A 13.3 inch monitor of 1.4 kg hangs upright in front of a robot's square mast tube; this part joins the two. Datum: front face of the tube at the screen's mid-height, x forward, y across.

- Tube: 50 wide, with M5 threads on its middle line, 45 above and 45 below the datum.
- Monitor: back face at x=63, VESA 100 (four M4, 100 x 100 about the datum).
- The monitor's plugs leave its back 115 below the datum.
- The bracket goes on the tube first; the monitor is then offered up from the front, and its screws are driven from behind.
- Load: the monitor's weight, shaken as the robot drives over paving.
- Inside closed covers, up to about 55 °C.
- One a robot, 200 a year.

Sixty-three millimetres of depth have to be bridged with room for a hex key. One strip, bent four times, does it: a web on the tube, two legs forward, and a flange outward at each end. At 200 a year a laser blank and a brake need no tool.

The load is small. The monitor's middle hangs about 77 in front of the tube, so its 14 N make 1.1 N m, or 12 N on the two M5 screws 90 apart. Aluminium 5052-H32 of 2 mm carries that with plenty left for shaking, and bends without cracking.

The legs stand 62 apart inside, which leaves room for a key on the M5 heads. The flanges reach y=±62, past the monitor's holes at ±50; those lie 25 outside the tube's sides, so their screws can be driven from behind. At 124 high the bracket ends well above the plugs.

The part in FreeCAD (millimetres):

```python
"""Screen bracket. The origin is on the tube's axis at the screen's mid-height, 25 behind the brief's datum, and forward is -x."""

import FreeCAD as App
import Part
from FreeCAD import Vector

SIDES = (-1, 1)  # left, right
CLEAR = {4: 4.5, 5: 5.5}  # clearance holes
WALL = 3  # formed covers
FACE_X = -119
SCREEN_Z = 915
SCREEN_CASE = (184, 324, 28)
VESA = 100  # VESA 100
SPINE = 50
SCREEN_BACK = FACE_X + WALL + SCREEN_CASE[2]
BRACKET_SCREW_Z = (SCREEN_Z - 45, SCREEN_Z + 45)
THICK = 2


def grid(dx, dy):
    return [(i * dx / 2, j * dy / 2) for i in SIDES for j in SIDES]


def bends(shape, corners):
    """The upright edges at these corners (x, y), on both sides."""
    return [e for e in shape.Edges
            if any((e.CenterOfMass - Vector(x, side * y, 0)).Length < 1e-3
                   for x, y in corners for side in SIDES)]


def drill(shape, d, places, depth):
    """Holes from each place along -x."""
    return shape.cut([Part.makeCylinder(d / 2, depth, at, Vector(-1, 0, 0)) for at in places])


height = VESA + 24
spine_x = -SPINE / 2
half = [
    (spine_x, 33),
    (SCREEN_BACK + THICK, 33),
    (SCREEN_BACK + THICK, VESA / 2 + 12),
    (SCREEN_BACK, VESA / 2 + 12),
    (SCREEN_BACK, 31),
    (spine_x - THICK, 31),
]
section = half + [(x, -y) for x, y in half[::-1]]
points = [Vector(x, y, -height / 2) for x, y in section]
bracket = Part.Face(Part.makePolygon(points + points[:1])).extrude(Vector(0, 0, height))

# The inner radius of each bend is one thickness
bracket = bracket.makeFillet(THICK, bends(bracket, [half[1], half[5]]))
bracket = bracket.makeFillet(2 * THICK, bends(bracket, [half[0], half[4]]))

bracket = drill(bracket, CLEAR[5], [Vector(spine_x, 0, z - SCREEN_Z) for z in BRACKET_SCREW_Z], THICK)
bracket = drill(bracket, CLEAR[4], [Vector(SCREEN_BACK + THICK, y, z) for y, z in grid(VESA, VESA)], THICK)

result = bracket
Part.show(result)
```
